Behind each flank of a drone's battery hatch something must hold the M3 × 6 screw that keeps the hatch shut, and the crew undoes that screw at every battery change. Taking the point where the screw's axis meets the outer surface as datum, the 1 mm hatch leans inward there by about 22° from upright; 29 mm lower lies the top of a 3 mm plywood ledge, which reaches from about 1 to 13 mm inside the skin and has a slot of 4.3 × 9.3 mm for this part, its middle 7.5 mm inside the skin, and the skin there is about 8 mm further out than at the datum. The hatch must seat first on its own rim, which lies 0.15 mm behind it, its pull at a 10 g launch is only a few newtons, and 120 of these parts are needed a year.

Air and launch loads are small; what wears this part is the screw going in and out. A thread cut in plastic would soon strip, so the lug takes a brass M3 insert, 4 mm long, in a 4 mm hole. That hole is 5 mm deep, which leaves room for the screw's end, 0.65 mm past the insert; a 3.4 mm hole continues behind it and would let a longer screw through.

The body is a leaning post, 9 mm wide, with a pad 9 mm long and 7 mm deep, square to the screw. Its angles suit printing in ASA, which stands sun and needs no tool. It is printed solid and lying on its side, so the layers run along the post and the screw's pull does not part them.

The pad's face lies 1.35 mm under the outer surface, 0.35 mm behind the hatch, so the hatch reaches its rim first. A 4 mm tenon, 2.5 mm deep, sets the foot in a slot in the ledge, where it is bonded.

The part in CadQuery (millimetres):

```python
"""Hatch lug."""

import math
import cadquery as cq

PLY = 3  # frames and decks
M3_CLEAR = 3.4
INSERT_HOLE, INSERT_LENGTH = 4, 4  # M3 heat-set insert
HULL = [
    (0, 1, 75, 77, 76, 2, 2),
    (1, 3.5, 73, 79.5, 76, 2, 2),
    (3, 6.5, 70.5, 83, 76, 2, 2),
    (10, 13.5, 63.5, 92, 76, 2, 2),
    (30, 27.5, 51.5, 110, 76, 2, 2.1),
    (60, 43.5, 40, 131, 76, 2, 2.2),
    (110, 61, 28, 160, 76, 2.05, 2.4),
    (180, 77, 18, 187, 76, 2.2, 2.7),
    (260, 87, 11, 204, 76, 2.45, 3),
    (340, 92, 7, 209, 76, 2.65, 3.2),
    (420, 93, 5, 207, 74, 2.65, 3.3),
    (500, 91, 4, 197, 70, 2.5, 3.3),
    (580, 86, 4, 180, 62, 2.3, 3.3),
    (660, 78, 6, 152, 52, 2.15, 3.2),
    (740, 70, 7, 117, 44, 2.1, 3),
    (820, 62, 7, 84, 37, 2.1, 3),
    (880, 56, 7, 60, 32, 2.3, 3),
    (915, 52, 8, 45, 28, 2.5, 3),
    (935, 44, 13, 36, 25, 2.5, 2.8),
    (945, 28, 19, 30, 25, 2.4, 2.4),
]
HULL_END = HULL[-1][0]
HULL_DRAFT = 0.03  # each half leans in from the centre seam
HATCH_SCREW = (121, 122)
LUG_PAD, LUG_DEPTH, LUG_FACE = 9, 7, 1.35  # behind the screw; its face under the skin's
HATCH_LUG, LUG_TENON = 9, 4  # its width, and the tenon by which it stands in its sill
HATCH_SILL_Z = 90
RIM = 12  # width of ring frames and sills


def hull_row(x):
    """The hull's sizes at station x, on smooth curves through its rows."""
    spread = lambda s: math.sqrt(max(s, 0)) - math.sqrt(HULL_END + 3 - s)  # opens out the round ends
    knots = [spread(row[0]) for row in HULL]
    k = min(max(sum(knot <= spread(x) for knot in knots) - 1, 0), len(knots) - 2)

    def slope(i, j):
        steps = [(knots[n + 1] - knots[n], HULL[n + 1][j] - HULL[n][j]) for n in (i - 1, i) if 0 <= n < len(knots) - 1]
        return sum(rise / run**2 for run, rise in steps) / sum(1 / run for run, _ in steps)

    h = knots[k + 1] - knots[k]
    t = (spread(x) - knots[k]) / h
    return [(1 - t) ** 2 * ((1 + 2 * t) * HULL[k][j] + t * h * slope(k, j)) + t**2 * ((3 - 2 * t) * HULL[k + 1][j] + (t - 1) * h * slope(k + 1, j))
            for j in range(1, 7)]


def hull_point(x, turn):
    """The starboard skin at station x, turn degrees round from the keel to the spine."""
    half, keel, spine, mid, above, below = hull_row(x)
    out, down = math.sin(math.radians(turn)), math.cos(math.radians(turn))
    power, high = (below, mid - keel) if down > 0 else (above, spine - mid)
    full = (abs(out) ** power + abs(down) ** power) ** (-1 / power)
    y = half * full * out
    return cq.Vector(x, y, mid - (high - HULL_DRAFT * y) * full * down)


def hull_normal(x, turn):
    return (hull_point(x, turn + 0.5) - hull_point(x, turn - 0.5)).cross(hull_point(x + 0.02, turn) - hull_point(x - 0.02, turn)).normalized()


def hull_seat(x, z):
    """A plane on the skin at station x and height z, its z axis outward and its x axis level and aft."""
    low, high = 0, 180
    while high - low > 0.001:
        turn = (low + high) / 2
        low, high = (turn, high) if hull_point(x, turn).z < z else (low, turn)
    out = hull_normal(x, turn)
    return cq.Plane(hull_point(x, turn), cq.Vector(out.y, -out.x, 0), out)


def lug_plane(screw):
    """A lug's axes: on the skin at its screw, x level and outward, y up."""
    seat = hull_seat(*screw)
    out = cq.Vector(seat.zDir.x, seat.zDir.y, 0)
    return cq.Plane(seat.origin, out, out.cross(cq.Vector(0, 0, 1)))


def lug_foot(screw, deck):
    """Where the skin meets the sill's face, in the lug's axes."""
    return lug_plane(screw).toLocalCoords(hull_seat(screw[0], deck).origin)


def make_lug(screw, deck, width):
    """Reaches from a sill, whose face is at the height deck, to behind a screw of the hatch."""
    skin = hull_seat(*screw)
    seat = lug_plane(screw).toLocalCoords(skin.origin + skin.zDir).normalized()
    along = cq.Vector(-seat.y, seat.x, 0) * (LUG_PAD / 2)
    face, back = seat * -LUG_FACE, seat * -(LUG_FACE + LUG_DEPTH)
    foot = lug_foot(screw, deck)
    if foot.y < 0:
        along = along * -1
    corners = [face + along, face - along, back - along, back + along]
    outline = [(p.x, p.y) for p in corners] + [(foot.x - RIM, foot.y), (foot.x - 3, foot.y)]
    tenon = (
        cq.Workplane("XY")
        .box(LUG_TENON, 2 * (PLY - 0.5), width)
        .translate((foot.x - (RIM + 3) / 2, foot.y, 0))
    )
    return (
        cq.Workplane("XY", origin=(0, 0, -width / 2))
        .polyline(outline)
        .close()
        .extrude(width)
        .edges("|Z")
        .fillet(1)
        .union(tenon)
        .copyWorkplane(cq.Workplane(cq.Plane(face, normal=seat)))
        .cboreHole(M3_CLEAR, INSERT_HOLE, INSERT_LENGTH + 1, 2 * LUG_DEPTH)
    )


hatch_lug = make_lug(HATCH_SCREW, HATCH_SILL_Z + PLY, HATCH_LUG)

result = hatch_lug
```
